A small air piston must not touch its cylinder. This ring sits in a groove of the piston and slides on the bore.

- Bore: 20 mm H8, anodised aluminium, greased.
- Piston: 19.7 mm rim; groove 18 mm at the root and 2.5 mm wide. The piston is one piece, so the ring must pass over the rim.
- Side force: about 21 N, at up to 500 mm/s.
- -20 to 80 °C, without jamming or going slack.
- No copper alloys, no PTFE.
- It need not seal.
- Yearly need: 8,000.

Acetal slides well on greased anodising and contains neither banned material. I turn the ring from rod, bore and outside in one clamping, because its wall sets the piston's play: 18 mm inside and 19.94 mm outside leave 0.06 mm in the bore. It stands 0.12 mm beyond the piston's rim on each side, so the metal stays clear.

A 1.5 mm slit does two jobs. It lets the ring open over the 19.7 mm rim, at a bending strain of about 0.4% on a fitting cone. It also takes up heat: at 80 °C the ring's 60 mm circumference grows by some 0.4 mm, which closes the slit a little and does not swell the ring against the bore. The width of 2.4 mm leaves 0.1 mm in the groove.

The part in OpenSCAD (millimetres):

```openscad
// Guide band.

$fn = 96;

BORE_D = 20; // H8
BREAK = 0.2; // hidden edges
GROOVE_W = 2.5; // the band's groove in the piston
BAND_GROOVE_D = 18;
BAND_PLAY = 0.06;
BAND_END_PLAY = 0.1;
BAND_D = BORE_D - BAND_PLAY;
BAND_W = GROOVE_W - BAND_END_PLAY;
BAND_SLIT = 1.5;

eps = 0.01;

module band_profile() {
    ri = BAND_GROOVE_D / 2;
    ro = BAND_D / 2;
    polygon([
        [ri + BREAK, 0],
        [ro - BREAK, 0],
        [ro, BREAK],
        [ro, BAND_W],
        [ri, BAND_W],
        [ri, BREAK]
    ]);
}

module band() {
    difference() {
        rotate_extrude() band_profile();
        translate([-BAND_SLIT / 2, 0, -eps])
            cube([BAND_SLIT, BAND_D, BAND_W + 2 * eps]);
    }
}

band();
```
